A spraying drone carries 10 litres of pesticide under its centre box, and manoeuvres can double the liquid's weight to 200 N. From the middle of the tank's top, x to the tail: the box's floor lies 3 mm above, and a pump plate 223 mm below. Four 18 mm legs come up at (±61, ±155) and end in 24 mm collars 28 mm below the top, which can carry the tank; from each collar a 14 mm bush runs on up to the floor. M4 bolts in 6 mm spacers, with 12 mm washers 27 mm below the top, hold the ends at (±161, ±66). The filler fitting, with a 50 mm spigot, stands at x = 316 on a seat 17 mm below the top, and an outlet with a 22 mm spigot belongs at the lowest point, in the centre. It must drain fully. Tooling has to suit 300 a year.

Pesticide calls for HDPE, and 300 a year for rotomoulding, whose mould costs far less than one for blow moulding. The wall is 2.5 mm. HDPE shrinks by 2 to 3% onto the mould's cores, and with parallel walls the tank would stick there, so the grooves, recesses, dishes and holes have 1 degree of draft. The grooves and recesses widen downward from their ledges, the dishes and holes upward: a bush hole is 15 mm at its ledge and 16 mm at the top, clear of the 14 mm bush. The draft costs less than 0.1 litres.

The body is 350 x 340 mm and 188 mm high. Its lower 86 mm slope at about 33 degrees to a 92 mm square sump round the outlet. A level floor, 84 mm square between these slopes, would keep a puddle, about 12 ml if it stands 2 mm deep. So the sump's floor rises by 2.4 mm, at 5 degrees and 4 in the corners, from a 36 mm flat round the outlet to the slopes. The outlet needs that flat as its seat; at the same depth a puddle there also covers the rising floor for 22 mm all round, and can still hold about 6 ml, which run out when the drone is tipped. The floor under the filler falls at 5 degrees toward the duct. Grooves in the sides let the legs up to ledges half a millimetre above their collars, and smaller grooves in the ends have ledges that rest on the M4 bolts' washers. When the full tank sags, both carry it. The bolt and bush holes are moulded through with their own walls, so they stay dry.

A closed duct rises from the rear wall to the filler's seat. The tank holds 10.3 litres up to the duct's roof, with air above. Two dishes, 15 mm deep, stiffen the flat top, and shallow recesses break up the sides.

CAD program (CadQuery, mm):

```python
"""Tank."""

import math
import cadquery as cq

SIDES = (-1, 1)


def tan(degrees):
    return math.tan(math.radians(degrees))


def corners(x, y):
    return [(a * x, b * y) for a in SIDES for b in SIDES]


TANK_L, TANK_W, TANK_CORNER, TANK_SIDE, TANK_H, TANK_T = 350, 340, 30, 102, 188, 2.5
TANK_EDGE, RECESS_EDGE, SUMP, SUMP_CORNER = 8, 3, 92, 24
FALL, DRAFT = 5, 1  # degrees: of the floors, to drain, and of the cores' walls, to leave the mould
SUMP_FLAT = (36, 12)  # width and corner of the outlet's seat
SUMP_RISE = (SUMP - SUMP_FLAT[0]) / 2 * tan(FALL)
DUCT_ROOT = 2
LEDGE = 28
LEG_GROOVE, END_GROOVE = (34, 30), (30, 23)  # width, depth
END_GROOVE_Y, END_LEDGE = 66, 27
END_BOLTS = corners(161, END_GROOVE_Y)  # their heads lie under the ledges of the end grooves
END_HOLE = 8
SIDE_RECESS, SIDE_PANEL, END_PANEL = (180, 6), (66, 12), (130, 6)  # width, depth
DISH, DISH_X, DISH_EDGE = (128, 250, 15), 80, 7  # two stiffen the top
BUSH_HOLE = 15
NECK_X, NECK_D, NECK_UNDER = 316, 66, 39
DUCT = [(160, -72, -42, 58), (NECK_X, -37, -18, 48)]  # x, bottom, top, width; the tank fills to its roof, 10.3 litres
NECK_HOLE = 50
NECK_STEP = 17
SPOUT_HOLE = 22
LEG_X = 61
LEG_Y = 155


def rounded(width, height, corner, centre):
    """A rectangle with rounded corners."""
    return cq.Sketch().rect(width, height).vertices().fillet(corner).moved(cq.Location(cq.Vector(*centre)))


def recess(width, depth, top, grow, corner):
    """A cutter for a recess in a wall that faces +x at x = 0, open downward and widening that way by its draft."""
    sections = []
    for drop in (0, TANK_H):
        wider = grow + drop * tan(DRAFT)
        sections.append(rounded(60 + 2 * wider, width + 2 * wider, corner + wider, (30 - depth, 0, top + grow - drop)))
    return cq.Workplane("XY").placeSketch(*sections).loft(ruled=True).edges(">Z").fillet(2 + grow)


def ridges(solid):
    """The sharp outside edges of a solid."""
    sharp = []
    for e in solid.Edges():
        middle = e.positionAt(0.5)
        n = [face.normalAt(middle) for face in e.ancestors(solid, "Face").Faces()]
        if len(n) == 2 and math.degrees(n[0].getAngle(n[1])) > 8:
            if not solid.isInside(middle + (n[0] - n[1]).normalized() * 0.3):
                sharp.append(e)
    return sharp


def tank_body(t):
    """The tank as a solid, set in from its outside by t."""
    slope = math.degrees(math.atan2(TANK_H - SUMP_RISE - TANK_SIDE, (TANK_L - SUMP) / 2))

    neck = (
        cq.Workplane("XY", origin=(NECK_X, 0, -2 * NECK_UNDER))
        .circle(NECK_D / 2 - t)
        .extrude(2 * NECK_UNDER - NECK_STEP - t)
        .faces(">Z")
        .edges()
        .fillet(4 - t)
    )
    under = (  # the floor falls toward the duct
        cq.Workplane("XY")
        .box(2 * NECK_D, 2 * NECK_D, 2 * NECK_UNDER)
        .translate((0, 0, -NECK_UNDER))
        .rotate((0, 0, 0), (0, 1, 0), -FALL)
        .translate((NECK_X, 0, t - NECK_UNDER))
    )
    neck = neck.cut(under).faces("<Z").edges().fillet(7 - t)
    duct = (
        cq.Workplane("YZ")
        .placeSketch(*[
            rounded(width - 2 * t, high - low - 2 * t, 8 - t, (0, (low + high) / 2, x))
            for x, low, high, width in DUCT
        ])
        .loft()
    )
    neck = neck.union(duct)

    inset = t * tan(slope / 2)
    rise = t * tan(45 - slope / 2)
    girth = rounded(TANK_L - 2 * t, TANK_W - 2 * t, TANK_CORNER - t, (0, 0, rise - TANK_SIDE))
    sump = rounded(SUMP - 2 * inset, SUMP - 2 * inset, SUMP_CORNER - inset, (0, 0, t - TANK_H + SUMP_RISE))
    flat = rounded(SUMP_FLAT[0], *SUMP_FLAT, (0, 0, t - TANK_H))  # the sump's floor falls to this flat
    body = (
        cq.Workplane("XY")
        .placeSketch(girth, sump, flat)
        .loft(ruled=True)
        .union(cq.Workplane("XY").placeSketch(girth).extrude(TANK_SIDE - t - rise))
        .edges(">Z or >>Z[-3]")
        .fillet(TANK_EDGE - t)
    )

    sections = []
    for z in (-DISH[2], DISH[2]):  # drafted; the size holds at the rim
        wider = t + z * tan(DRAFT)
        sections.append(rounded(DISH[0] + 2 * wider, DISH[1] + 2 * wider, 30 + wider, (0, 0, z - t)))
    dish = cq.Workplane("XY").placeSketch(*sections).loft(ruled=True).edges("<Z").fillet(DISH_EDGE + t)
    for s in SIDES:
        body = body.cut(dish.translate((s * DISH_X, 0, 0)))
    rims = body.faces(">Z").val().innerWires()
    body = body.newObject([e for rim in rims for e in rim.Edges()]).fillet(DISH_EDGE - t)

    def cut_wall(body, cutter, reach, y, turn):
        return body.cut(cutter.translate((reach, y, 0)).rotate((0, 0, 0), (0, 0, 1), turn))

    for turn in (90, 270):
        body = cut_wall(body, recess(*SIDE_RECESS, -LEDGE, t, 6), TANK_W / 2, 0, turn)
        body = cut_wall(body, recess(*SIDE_PANEL, -LEDGE - 8, t, 8), TANK_W / 2, 0, turn)
        for s in SIDES:
            body = cut_wall(body, recess(*LEG_GROOVE, -LEDGE + 0.5, t, 15), TANK_W / 2, s * LEG_X, turn)
    for turn in (0, 180):
        body = cut_wall(body, recess(*END_PANEL, DUCT[0][1] - 6, t, 6), TANK_L / 2, 0, turn)
        for s in SIDES:
            body = cut_wall(body, recess(*END_GROOVE, -END_LEDGE, t, 10), TANK_L / 2, s * END_GROOVE_Y, turn)
    if not t:  # inside, the wall takes up these rounds
        body = body.newObject(ridges(body.solids().val())).fillet(RECESS_EDGE)

    reach = LEDGE + 5
    for places, d in ((corners(LEG_X, LEG_Y), BUSH_HOLE), (END_BOLTS, END_HOLE)):
        # the holes widen upward from the ledges
        cones = [
            cq.Solid.makeCone(
                d / 2 + t - reach * tan(DRAFT),
                d / 2 + t + reach * tan(DRAFT),
                2 * reach,
                cq.Vector(x, y, -LEDGE - reach),
            )
            for x, y in places
        ]
        body = body.cut(cq.Workplane("XY").newObject(cones))
    if t:  # the melt gathers in the inside corners
        body = body.newObject(ridges(body.solids().val())).fillet(0.8)

    body = body.union(neck)
    tail = next(f for f in body.faces("|X").vals() if f.innerWires())
    return body.newObject(tail.innerWires()[0].Edges()).fillet(DUCT_ROOT + t)


neck_hole = cq.Workplane("XY", origin=(NECK_X, 0, -NECK_STEP)).circle(NECK_HOLE / 2).extrude(2 * TANK_T, both=True)
spout_hole = cq.Workplane("XY", origin=(0, 0, -TANK_H)).circle(SPOUT_HOLE / 2).extrude(2 * TANK_T, both=True)

result = tank_body(0).cut(tank_body(TANK_T)).cut(neck_hole).cut(spout_hole)
```
